Two worms on a common shaft set the depth stops of a press brake, and each must turn its wheel at 44:1 and hold it when the motor stops. Measured along the worm from the wheel's axis, the bronze wheel has 44 teeth of module 3 at a 4.8° helix, is 30 mm wide and has its axis 84 mm away; ball bearings 20 x 47 x 14 mm start at 88 mm on both sides, in a 47 mm bore through which the worm is fitted; seals for an 18 mm shaft lie at 108 to 115 mm; and a 56 mm long clamp coupling for 18 mm shafts is centred at 152.5 mm on the inner side. It runs in grease at 280 rpm with a rated 12.6 N·m (370 W), a fitter turns it by spanner at the outer end, under a cover 183 mm out, and 600 are needed a year.

A ratio of 44:1 on a 44-tooth wheel means a single thread. On a 35.5 mm pitch diameter its 9.46 mm lead gives 4.8°, so the wheel cannot drive it back while friction stays above 0.085.

The worm is turned and threaded in one piece from 42CrMo4, then nitrided against wear on the bronze. Both journals are ground between centres afterwards, which keeps them in line. A flat end would give the centres no seat, so each end has a 60° hole, 5 mm across at its mouth, drilled before the worm is turned. Its 2.5 mm pilot keeps the centre's tip clear.

The thread is 41.5 mm across and passes through the 47 mm bearing bore. Beside it the shaft is 26 mm, 2 less than the thread's root, so the cutter runs out freely, and the steps at 88 mm locate the bearings. The ends are 18 mm for seals and coupling: 16 x 12 600 / (π x 18³) = 11 N/mm² in torsion.

The inner end reaches 152 mm to fill its half of the coupling. The outer one stops at 140 mm with a 14 mm square for the spanner.

The part in CadQuery (millimetres):

```python
"""Worm. Along z, the long end toward the cross shaft; the short end has a square for trimming by hand."""

import math
import cadquery as cq

SNUG = 0.01
MODULE = 3
WHEEL_TEETH = 44
HELIX = 4.8
WHEEL_PITCH_D = MODULE * WHEEL_TEETH / math.cos(math.radians(HELIX))
WORM_PITCH_D, WORM_L, WORM_SHOULDER, WORM_IN, WORM_OUT = 35.5, 50, 88, 152, 140
WORM_LEAD = math.pi * WHEEL_PITCH_D / WHEEL_TEETH
CROSS_D = 18
CENTRE_HOLE = [(2.5, 0), (1.25, 2.165), (1.25, 5), (0, 5.75)]  # radius and depth: 60 degrees, then the pilot


def make_worm_blank():
    tip, seat, journal, r = WORM_PITCH_D / 2 + MODULE, WORM_SHOULDER + 16, 10 + SNUG / 2, CROSS_D / 2  # shaft seat 6204

    def shaft(end):
        return [(tip, WORM_L / 2 - 4), (13, WORM_L / 2), (13, WORM_SHOULDER), (journal, WORM_SHOULDER), (journal, seat - 1), (r, seat), (r, end - 2), (r - 1, end), *[(radius, end - depth) for radius, depth in CENTRE_HOLE]]

    profile = [*[(radius, -z) for radius, z in shaft(WORM_OUT)[::-1]], *shaft(WORM_IN)]
    return cq.Workplane("XZ").polyline(profile).close().revolve(360, (0, 0, 0), (0, 1, 0))


def make_thread_gap(corners, first, last):
    """The gap between the threads, from turn first to turn last, through corners (radius, z)."""

    def end_face(turn):
        points = [cq.Vector(radius, 0, z + turn * WORM_LEAD) for radius, z in corners]
        return cq.Face.makeFromWires(cq.Wire.makePolygon(points, close=True))

    faces = [end_face(first), end_face(last)]
    for turn in range(first, last):
        edges = [
            cq.Wire.makeHelix(WORM_LEAD, WORM_LEAD, radius, center=cq.Vector(0, 0, z + turn * WORM_LEAD)).Edges()[0]
            for radius, z in corners
        ]
        faces += [cq.Face.makeRuledSurface(a, b) for a, b in zip(edges, [*edges[1:], edges[0]])]
    return cq.Workplane(obj=cq.Solid.makeSolid(cq.Shell.makeShell(faces)))


root, tip, slope = WORM_PITCH_D / 2 - 1.25 * MODULE, WORM_PITCH_D / 2 + MODULE, math.tan(math.radians(20))
narrow, wide = WORM_LEAD / 4 - 1.25 * MODULE * slope, WORM_LEAD / 4 + (MODULE + 0.5) * slope

gap = make_thread_gap([(root, -narrow), (tip + 0.5, -wide), (tip + 0.5, wide), (root, narrow)], -3, 3)
around_square = cq.Workplane("XY", origin=(0, 0, -WORM_OUT)).rect(20, 20).rect(14, 14).extrude(14)
worm = make_worm_blank().cut(around_square, clean=False).cut(gap, clean=False)

result = worm
```
